A robot's deck needs two payload rails, 1,000 a year. Customers slide 25-series T-nuts along them (6.5 mm opening, M5) and bolt on computers and sensor masts.

Datum: middle of the rail's underside, y along the rail, z up. The rail lies in a deck channel 25.4 mm wide and 25 mm deep, and its top must be flush. End caps stand 272 mm apart.

M5 x 12 screws come up from below on the centreline at y = ±35 and ±105, and pass 4 mm of washer and deck first. At each end an M6 x 12 screw pulls a cap on, at z = 12.5, through a 2.5 mm web.

Take the worst load as 600 N on one rail at mid-span, unsupported between its ends. Fixings are moved at every rental, so threads and slot edges wear.

A constant section with a T-slot is an extrusion: 6063-T6, sawn to 272 mm. Wear of the slot's edges is to be tested. The 25 x 25 mm section fills the channel's depth and leaves 0.2 mm at each side.

There is one slot only, in the top: 6.5 mm open, 14.3 mm wide inside, 8 mm deep, under lips 2.2 mm thick. The other three sides stay solid. That gives the M5 screws from below 10 mm of metal up to the core, and they enter 8 mm of it.

A 5 mm core hole comes with the extrusion at z = 12.5. It needs only a tap to take the M6 end screws, 16 mm deep.

The load gives 600 x 272 / 4 = 41 Nm. With a section modulus of about 1,870 mm³ that is 22 MPa, far below yield.

CAD program (CadQuery, mm):

```python
"""Rail."""

import cadquery as cq

RAIL = 25
RAIL_L = 272
RAIL_X = 76.5
SLOT_OPEN, SLOT_LIP, SLOT_W, SLOT_SIDE, SLOT_DEEP = 6.5, 2.2, 14.3, 3.6, 8  # 25 series T-slot
RAIL_CORE, RAIL_TAP_DEEP = 5, 16  # tapped M6 at each end
RAIL_SCREWS = [(x, y) for x in (RAIL_X, -RAIL_X) for y in (-105, -35, 35, 105)]  # from under the deck


def slot_points():
    """Half of the T-slot, from its mouth to its floor, as (x, depth)."""
    return [(SLOT_OPEN / 2, 0), (SLOT_OPEN / 2, SLOT_LIP), (SLOT_W / 2, SLOT_LIP), (SLOT_W / 2, SLOT_SIDE), (SLOT_W / 2 - SLOT_DEEP + SLOT_SIDE, SLOT_DEEP)]


slot = [(x, RAIL - deep) for x, deep in slot_points()]
part = (
    cq.Workplane("XZ")
    .polyline([(-RAIL / 2, 0), (RAIL / 2, 0), (RAIL / 2, RAIL), *slot, *[(-x, z) for x, z in slot[::-1]], (-RAIL / 2, RAIL)])
    .close()
    .extrude(RAIL_L / 2, both=True)
)
part = part.edges("|Y").filter(lambda e: abs(e.Center().x) > SLOT_W / 2 + 1).fillet(1)
part = part.edges("|Y").filter(lambda e: abs(e.Center().x) < SLOT_W / 2 + 1).fillet(0.5)
part = part.cut(cq.Workplane("XZ", origin=(0, 0, RAIL / 2)).circle(RAIL_CORE / 2).extrude(RAIL_L / 2, both=True))

for s in (1, -1):
    part = part.cut(cq.Workplane("XZ", origin=(0, s * RAIL_L / 2, RAIL / 2)).circle(3).extrude(s * RAIL_TAP_DEEP))

screws = cq.Workplane("XY").pushPoints([(0, y) for x, y in RAIL_SCREWS if x > 0]).circle(2.5).extrude(RAIL / 2)

result = part.cut(screws)
```
